In a turbomolecular pump, rings stacked in a 150 mm casing bore pinch the rims of thin half-ring stators and hold them at the right height between spinning blades 136 mm across. Taking as datum the top of the stator rim on which this ring sits (143.7 mm across, 0.6 mm thick), the next rim lies 6.4 mm higher; the ring below ends under the rim in a 143.94 mm spigot 2 mm tall, and the ring above needs the same spigot to centre on. The stack is pressed together with 1.7 kN and leads the stators' friction heat down to the base, and 4,800 of these rings are needed a year.

Heat and centring decide this ring. 6061 aluminium conducts about eleven times better than stainless steel and turns quickly from tube, which matters at 4,800 a year.

The seat-to-seat height is 6.4 mm. The bore is 138 mm, 1 mm clear of the blade tips, and the outside is 149.6 mm, 0.2 mm clear of the casing.

A skirt with a 144 mm bore reaches 2.1 mm below the seat. It closes round the two stator halves and slides over the spigot below with 0.06 mm of play on diameter. A 0.5 mm chamfer at its mouth draws the halves together as the ring comes down.

The skirt ends 0.5 mm short of the shoulder of an identical ring, so the load passes only through the stator rims. There 1.7 kN on some 1,260 mm² is 1.3 MPa.

CAD program (CadQuery, mm):

```python
"""Lower spacer."""

import cadquery as cq

EDGE = 0.5
SLIP = 0.06
CASING_BORE = 150
ROW_H, STATOR_H, SHEET = 2.5, 2.5, 0.6
ROW_GAP = 1
STACK_PLAY = 0.2
SPACER_BORE, SPACER_D, SPACER_STEP_D, SPACER_STEP, SPACER_LAP = 138, CASING_BORE - 2 * STACK_PLAY, 144, 2, 1.5


def make_spacer():
    """Sits on a stator's rim; its skirt closes round that rim and centres on the ring below."""
    skirt, top = -SHEET - SPACER_LAP, STATOR_H + ROW_H + 2 * ROW_GAP - SHEET
    return (
        cq.Workplane("XY", origin=(0, 0, skirt))
        .circle(SPACER_D / 2)
        .extrude(top - SPACER_STEP - skirt)
        .faces(">Z")
        .workplane()
        .circle((SPACER_STEP_D - SLIP) / 2)
        .extrude(SPACER_STEP)
        .faces(">Z")
        .workplane()
        .hole(SPACER_BORE)
        .faces("<Z")
        .workplane()
        .circle(SPACER_STEP_D / 2)
        .cutBlind(skirt)
        .faces("<Z")
        .edges(cq.selectors.RadiusNthSelector(0))
        .chamfer(EDGE)  # lead-in, which draws the halves together
    )


result = make_spacer()
```
